Two of these go into every string clamp, 60,000 a year: one is the hinge between the jaw and the frame, the other anchors a leaf spring. Measured from the jaw's middle plane, its two cheeks run from 5.4 to 7.5 mm on each side, with 2.0 mm holes in line and a 45° countersink 2.5 mm across at each outer face; between them lies either a frame 10.4 mm wide, with a 2.0 mm hole, that turns through 25°, or a spring hook of 1.0 mm inside radius that must be picked up as the pin goes in. The hinge carries up to 160 N, shared by both cheeks, and nothing may stand out of the jaw, where sweaty fingers touch it.

One pin serves both places, which doubles the run and leaves nothing to mix up at the bench. It is stainless steel 420, cold-headed and hardened, for wear and sweat.

The shank is 1.95 mm, so it slips through the 2.0 mm holes and the frame can turn on it. In double shear, 160 N gives 80 / 2.99 = 27 MPa.

One end has a straight knurl with crests at 2.1 mm. It is 1.6 mm long and lies wholly inside one cheek, so it grips there and stays clear of the frame. A 0.2 mm lead-in starts it in the hole.

Both ends taper to 1.1 mm over 0.3 mm. The point finds the next hole and lifts the spring's hook into line. At 14.6 mm long, the pin ends 0.2 mm below each outer face.

The model, in CadQuery:

```python
"""Pin."""

import cadquery as cq

PIN_HOLE = 2
PIN_END_D = 1.1
PIN_D = 1.95
PIN_L = 14.6
PIN_CHAMFER = 0.3
PIN_KNURL = 1.9
KNURL_LEAD_IN = 0.2
GRIP = 0.1  # a straight knurl's crests are this much larger than its hole; it is drawn plain


def pin_profile():
    # Half the pin's section: between its chamfered ends lie the shank, a lead-in and a straight knurl
    end, shank, knurl, flat = PIN_L / 2, PIN_D / 2, (PIN_HOLE + GRIP) / 2, PIN_END_D / 2
    return [(0, -end), (flat, -end), (shank, PIN_CHAMFER - end), (shank, end - PIN_KNURL - KNURL_LEAD_IN),
            (knurl, end - PIN_KNURL), (knurl, end - PIN_CHAMFER), (flat, end), (0, end)]


result = cq.Workplane("XZ").polyline(pin_profile()).close().revolve(360, (0, 0, 0), (0, 1, 0))
```
